Four of these go into each glass clamp, 12,000 a year. They separate two metal plates from a toughened pane of either 9.5 or 12.7 mm. The thin pane gets two layers a side and the thick pane one, and the plates should end up at the same spacing within 0.5 mm.

From the door edge and mid-height, each plate's gripping face runs out to 150.3 mm deep and ± 125.3 high. Its inner wall stands 120 deep and at ± 95, with corners R13. The glass begins 124 deep and at ± 99. The side towards the door is open.

Clamping force is up to 10 kN. The plates also carry a strike that the door can pull with 4.4 kN square to the pane, and the strike must not tilt noticeably. Indoors, dry.

The panes differ by 3.2 mm, or 1.6 mm a side, and one layer has to make up that difference. Stock 1.5 mm sheet does so within 0.2 mm over both sides.

The shape is a U about 27.6 mm wide. Its inner edge sits 1 mm off the plate's wall and 3 mm inside the glass cut-out, so the glass edge is covered as long as it stays at least 1 mm off the wall. A clamp left resting on the cut-out's lower edge would bare 1 mm of glass there and touch it with metal, so it must be packed up to its 4 mm gap before the bolts are tightened. Its outer edge stays 1.7 mm inside the plate.

About 12,000 mm2 bears on the glass, so 10 kN gives 0.8 MPa. Foam would carry that only by squeezing flat, and the strike would tilt. Hard, fibre-filled NBR jointing barely yields, yet keeps metal off the glass.

A steel-rule die cuts it from the roll. Rounded corners and wide webs suit that die, and the same piece serves both sides and both layers.

The model, in CadQuery:

```python
"""Gasket, drawn flat: x = 0 is the door edge and y = 0 mid-height; the heights, called z below, run along Y."""

import cadquery as cq

WIDTH = 152
HEIGHT = 254
SLOT_D = 32
SHEET = 1
PLAY = 0.4  # between the plates and the sheet-metal cover round them
GASKET_T = 1.5
GASKET_INSET = 2
BLOCK_X, BLOCK_Z, BLOCK_R = SLOT_D - WIDTH, HEIGHT / 2 - SLOT_D, 13  # the plates' inner wall stands 4 clear in the pane's cut-out of 124 x 198, R17
PLATE_X, PLATE_Z, PLATE_R = (SHEET + PLAY - WIDTH, -SHEET - PLAY), HEIGHT / 2 - SHEET - PLAY, 8
GASKET_HALF = [(BLOCK_X - 1, BLOCK_Z + 1, BLOCK_R + 1), (PLATE_X[1] - GASKET_INSET, BLOCK_Z + 1, 2),
               *[(x, PLATE_Z - GASKET_INSET, PLATE_R - GASKET_INSET)
                 for x in (PLATE_X[1] - GASKET_INSET, PLATE_X[0] + GASKET_INSET)]]
GASKET_CORNERS = GASKET_HALF + [(x, -z, r) for x, z, r in reversed(GASKET_HALF)]  # x, z, radius

gasket = cq.Workplane("XY").polyline([(x, z) for x, z, r in GASKET_CORNERS]).close().extrude(GASKET_T)
for x, z, r in GASKET_CORNERS:
    gasket = gasket.edges("|Z").edges(cq.selectors.NearestToPointSelector((x, z, GASKET_T / 2))).fillet(r)

result = gasket
```
